Fastens the lid of a toy excavator's control block to its base, so that the lid can be taken off again.

- Datum: the base's top face, at the fastening screw.
- One countersunk M3 screw comes up through the base and stands 16 mm above it.
- The lid's underside is 22 mm up. It is 3 mm thick, with a mortise of 13.25 x 3.25 mm centred over the screw.
- Lengthways there is 20.5 mm of room between two cross walls, 9.5 mm to one side of the screw and 11 mm to the other; syringe flanges stand 8 mm to either side.
- Only a screwdriver or hex key from below can reach the joint once it is closed.
- Load: a child may snatch up the 300 g toy by its lid; allow 30 N.
- 5,000 a year.

The screw has to find a thread where no spanner reaches, so this part traps an M3 nut and stays on the lid.

It is an upright of 3 mm plywood, laser-cut, 18 mm long and 22 mm high, standing on the base. A 13 mm tenon on top is glued into the lid's mortise.

From the bottom a slot 3.3 mm wide runs up 17 mm, 1 mm more than the screw needs. Across it, 8 mm up, is a pocket of 5.75 x 2.65 mm for the nut. Its flats bear on the pocket's sides, so it can't turn, and a drop of glue keeps it in when the lid is off.

The screw pulls the nut down on two ledges, each 1.1 x 3 mm. At 30 N that is 30 / 6.6 = 4.5 MPa, and the 8 mm of wood below keeps the ledges from shearing out.

The part in FreeCAD (millimetres):

```python
"""Lid web. Stands on its origin, with its height along +Y."""

import FreeCAD as App
import Part
from FreeCAD import Vector

T = 3  # birch plywood
FIT = 0.25  # play of the nut in its pocket
GAP = 0.3
PIVOT = 3 + GAP
NUT_AF = 5.5
NUT_H = 2.4
BASE_SCREW = 20
BLOCK_H = 22
WEB_TENON = 13
LID_WEB_L, LID_NUT_Z = 18, 8  # this web traps the nut of the one screw that holds the lid down


def upright(width, height, y=0):
    return Part.makeBox(width, height, T, Vector(-width / 2, y, -T / 2))


web = upright(LID_WEB_L, BLOCK_H).fuse(upright(WEB_TENON, BLOCK_H + T))
web = web.cut(upright(PIVOT, BASE_SCREW - T))
web = web.cut(upright(NUT_AF + FIT, NUT_H + FIT, LID_NUT_Z))

result = web.removeSplitter()
Part.show(result)
```
